This piece keeps a toy quadcopter's propeller off walls. One sits on the end of each of four arms, so 400,000 a year.

Datum: the rotor axis, z = 0 at the seam between the body's two shells, x outward along the arm. The pod is round, 24 mm across. Its lower rim is cut down 2.0 mm over the outer side, and 2.8 mm over a width of 8.2 mm at the front; the upper rim closes at z 0. A 1.4 x 6 screw comes down at x 7.5 with its head at z 3.3. Inside the pod a gear turns below z -3.2, and a bearing tube fills the first 4 mm round the axis.

The blades sweep a radius of 67 mm, above z 16.4. Walls may come from 45° either side of x. The 117 g aircraft may hit one at 1 m/s, which is 58 mJ. Stay within 90 mm of the axis, and keep it light.

A light guard cannot be rigid, so it should bend and spring back. Polypropylene does that, and injection moulding gives the curved shape in one shot.

The bow is 2.4 mm wide and 4.9 mm deep. Its centreline is an arc of 67.5 mm radius, centred 9.5 mm outboard of the rotor, so its outer face stands 11 mm past the blade tips straight ahead and 8 mm at 45°. One middle spoke and two side spokes at 63° carry it. The side spokes taper from 5.3 x 4.5 mm to 4.5 x 3.1 mm, since bending grows toward the pod. They and the middle spoke end in a collar round the pod, 4.8 mm deep so that it covers their full depth.

A flange 1.9 mm thick lies between the shells over about 140° and takes that bending. The 2.7 mm tongue is thicker than the flange, so the guard enters one way up only. The screw just stops it sliding out.

The knock sets the size of the spokes and bow. With a bow of 1.9 x 3.9 mm and spokes slimmer in the same measure, I estimate that the wall reaches the blades at about 28 mJ, half of what is asked. That is a shortfall of 30 mJ, too much to trade for mass, so all three spokes and the bow are a quarter wider and deeper than that. Bending stiffness goes with the fourth power of that scale, so over the same gap they take 28 x 1.25^4 = 68 mJ. This costs about 1.7 g a guard, with which the aircraft weighs 124 g and brings 62 mJ. That leaves 6 mJ in hand.

The part in build123d (millimetres):

```python
"""Guard."""

import math
from functools import cache
from build123d import *

FIT = 0.1  # play of a located moulding, a side
LEAD_IN = 0.35
POD_R = 12
GUARD_SCREW = (1.4, 6)
PILOT = 0.78
# Bow and spokes are sized to stop a knock of 62 mJ short of the blades
BOW_X, BOW_R, BOW_W, BOW_H, BOW_LEAN = 9.5, 67.5, 2.4, 4.9, 0.25
SPOKE_ANGLE, SPOKE_ROOT, SPOKE_END, CORNER_R = 63, (5.3, 4.5), (4.5, 3.1), 7  # width and depth
COLLAR_W, COLLAR_H, COLLAR_ANGLE = 2.2, 4.8, 75  # deep enough to cover the spokes' ends
DISH = [(0, -2.3), (18, -2.3), (35, -0.5), (50, 2.7), (60, 6.6), (67.5, 10.3), (90, 20)]
MID_SPOKE = [(12.9, 11, 4.1), (15.2, 8, 4.3), (18, 6.1, 4.5), (23, 5.3, 4.5), (31, 5.3, 4.5), (41, 5.1, 4.3), (51, 5, 3.9), (59, 4.9, 3.5), (64, 5, 3.3),
             (68, 6, 3), (71.5, 8.8, 2.8), (74.3, 14.4, 2.1), (76.4, 22.5, 2)]  # x, width, depth
TONGUE_W, TONGUE_H, TONGUE_X, FLANGE_H, FLANGE_R, FLANGE_X = 8, 2.7, 4.8, 1.9, 10.2, 3.6
GUARD_SCREW_X = 7.5


def polar(r, angle):
    return r * math.cos(math.radians(angle)), r * math.sin(math.radians(angle))


def turned(points):
    """The outline (radius, z) revolved about z."""
    with BuildPart() as part:
        with BuildSketch(Plane.XZ):
            Polygon(*points, align=None)
        revolve(axis=Axis.Z)
    return part.part


@cache
def meridian(rows):
    return Edge.make_spline([Vector(r, 0, z) for r, z in rows])


def height(rows, r):
    """The z of a dome or dish at radius r."""
    return meridian(tuple(rows)).closest_points(Edge.make_line((r, 0, -50), (r, 0, 50)))[0].Z


def oval(centre, across, up, fullness):
    """A closed section between an ellipse (2) and a rectangle, on two half axes."""
    full = lambda v: math.copysign(abs(v) ** (2 / fullness), round(v, 9)) * (abs(v) > 1e-9)
    points = [centre + up * full(c) + across * full(s) for c, s in (polar(1, a) for a in (0, 25, 65, 90, 115, 155, 180, 205, 245, 270, 295, 335))]
    return Wire([Edge.make_spline(points, periodic=True, parameters=list(range(13)))])


def on_dish(x, y):
    return Vector(x, y, height(DISH, math.hypot(x - BOW_X, y)))


def guard_root(outer):
    """Flange and tongue, out to that radius, with a lead-in on the edges that enter first."""
    with BuildPart() as flange:
        add(turned([(FLANGE_R, -FLANGE_H), (outer, -FLANGE_H), (outer, 0), (FLANGE_R + LEAD_IN, 0), (FLANGE_R, -LEAD_IN)]))
        split(bisect_by=Plane.YZ.offset(FLANGE_X))
    with BuildPart() as root:
        with BuildSketch():
            Polygon((TONGUE_X, 0), (TONGUE_X, TONGUE_W / 2 - 1.5), (TONGUE_X + 2, TONGUE_W / 2), (outer - 0.2, TONGUE_W / 2), (outer - 0.2, 0), align=None)
            mirror(about=Plane.YZ.rotated((0, 0, 90)))
        extrude(amount=TONGUE_H, dir=(0, 0, -1))
        chamfer(root.edges().filter_by(Axis.Y).group_by(Axis.X)[0], LEAD_IN)
        add(flange.part)
    return root.part


inner = POD_R + 1.5 * FIT
with BuildLine() as plan:  # side spoke, corner and half the bow
    way, square = Vector(*polar(1, SPOKE_ANGLE)), Vector(*polar(1, SPOKE_ANGLE - 90))
    off = square * CORNER_R - Vector(BOW_X, 0)
    reach = -off.dot(way) + math.sqrt(off.dot(way) ** 2 - off.length ** 2 + (BOW_R - CORNER_R) ** 2)
    joint = Vector(BOW_X, 0) + (off + way * reach).normalized() * BOW_R
    spoke = Line(way * (inner + 1), way * reach)
    corner = TangentArc(spoke @ 1, joint, tangent=way)
    bow = TangentArc(joint, (BOW_X + BOW_R, 0), tangent=corner % 1)
stations = [(spoke, t, 0, flare) for t, flare in ((0, 1.4), (0.05, 0.9), (0.12, 0.2), (0.22, 0), (0.36, 0), (0.52, 0), (0.68, 0), (0.8, 0), (0.89, 0), (0.95, 0))]
stations += [(corner, t, t, 0) for t in (0, 0.2, 0.4, 0.6, 0.8)] + [(bow, t, 1, 0) for t in (0, 0.04, 0.1, 0.19, 0.32, 0.48, 0.65, 0.82, 1)]
sections = []
for hand, rows in ((1, stations), (-1, stations[-2::-1])):
    for edge, t, band, flare in rows:
        at, ahead = edge @ t, edge % t
        outward = Vector(-ahead.Y, hand * ahead.X)
        taper = t ** 2 if edge is spoke else 1
        wide, high = (root + (end - root) * taper + (hoop - end) * band for root, end, hoop in zip(SPOKE_ROOT, SPOKE_END, (BOW_W, BOW_H)))
        sections.append(oval(on_dish(at.X, hand * at.Y), outward * (wide + flare) / 2, (Vector(0, 0, 1) + outward * BOW_LEAN * band) * (high - flare / 8) / 2, 3))
with BuildPart() as guard:
    with BuildSketch():
        SlotArc(Edge.make_circle(inner + COLLAR_W / 2, start_angle=-COLLAR_ANGLE, end_angle=COLLAR_ANGLE), COLLAR_W)
    extrude(amount=COLLAR_H, dir=(0, 0, -1))
    fillet(guard.faces().filter_by(Plane.XY).edges(), 0.5)
    add(guard_root(inner + 0.8))
    add(Solid.make_loft(sections))
    add(Solid.make_loft([oval(on_dish(x, 0), Vector(0, w / 2), Vector(0, 0, h / 2), 3) for x, w, h in MID_SPOKE]))
    with Locations((GUARD_SCREW_X, 0)):
        Cylinder(PILOT * GUARD_SCREW[0] / 2, 3 * COLLAR_H, mode=Mode.SUBTRACT)

result = guard.part
```
